Design the fixed half of a small slideway on a forearm orthosis. It lets a therapist set how far the hand stands from the forearm, then lock it.

Heights are from the wrist joint's axis; x runs toward the elbow. Below is a nylon shell with a flat at z = -10, 59 x 23 mm from x = 14.5. Two M3 x 8 countersunk screws come up through it at x = 21 and 60, their heads' faces at z = -13.5. Above is a slide 16 mm wide behind its head, with its sole at z = -5. Its groove is 10 mm wide and 3 mm deep, and starts at x = 22.7 in the middle setting. The slide moves 19 mm forward and 6 mm back. An M5 x 14 wing screw at x = 33 clamps it from z = 5.

The hand puts up to 5.2 N m on the joint. Sweat reaches it. 150 a year.

The base has to hold a clamp thread that is used at every fitting, and guide a slide with little play. It is milled from 6061-T6 and anodised.

It rises in three steps. A foot 24 mm wide and 3 mm thick spreads the moment on the nylon. A plinth 17 mm wide reaches z = -5 and carries the slide's sole. A key 9.9 mm wide runs from x = 29 to 66, with 0.1 mm of play in the groove. Its top is at z = -2.2, so 0.2 mm stays free and the slide clamps on its sole.

The M5 thread goes through the key and is 7.8 mm long. The wing screw's tip ends at z = -9, short of the shell. Foot, plinth, key and threads come from one set-up; the second cuts the sole and a pocket 3.5 mm deep that saves mass between the threads.

The part in CadQuery (millimetres):

```python
"""Wrist base."""

import cadquery as cq

BASE_Z, BASE_X, BASE_W, BASE_T = -10, (13, 74), 24, 3
SLIDE_X = (12, 68)
SLIDE_Z = (-5, 5)
SLIDE_W = 16
WING_X = 33
WING_M = 5
KEY_W = 9.9
KEY_TOP = -2.2
KEY_X = (29, 66)
GROOVE_R = 3.2
BASE_SCREW_X = (21, 60)
POCKET_X, POCKET_W, POCKET_DEPTH = (38, 56), 10, 3.5  # lightens the base between its threads


def rounded(x, width, top, radii):
    """A block from BASE_Z up to top, with its own corner radius at each end."""
    return (
        cq.Workplane("XY", origin=(x[0], 0, BASE_Z))
        .box(x[1] - x[0], width, top - BASE_Z, centered=(False, True, False))
        .edges("|Z and <X")
        .fillet(radii[0])
        .edges("|Z and >X")
        .fillet(radii[1])
    )


base = rounded(BASE_X, BASE_W, BASE_Z + BASE_T, (3, BASE_W / 2 - 0.5))
plinth = rounded((BASE_X[0] + 1, SLIDE_X[1] + 1), SLIDE_W + 1, SLIDE_Z[0], (3, SLIDE_W / 2))
key = rounded(KEY_X, KEY_W, KEY_TOP, (GROOVE_R, 4.5))

pocket = (
    cq.Workplane("XY", origin=(sum(POCKET_X) / 2, 0, BASE_Z))
    .slot2D(POCKET_X[1] - POCKET_X[0], POCKET_W)
    .extrude(POCKET_DEPTH)
)

result = (
    base.union(plinth)
    .union(key)
    .cut(pocket)
    .copyWorkplane(cq.Workplane("XY"))
    .pushPoints([(WING_X, 0)])
    .hole(WING_M)
    .copyWorkplane(cq.Workplane("XY"))
    .pushPoints([(x, 0) for x in BASE_SCREW_X])
    .hole(3)  # M3
)
```
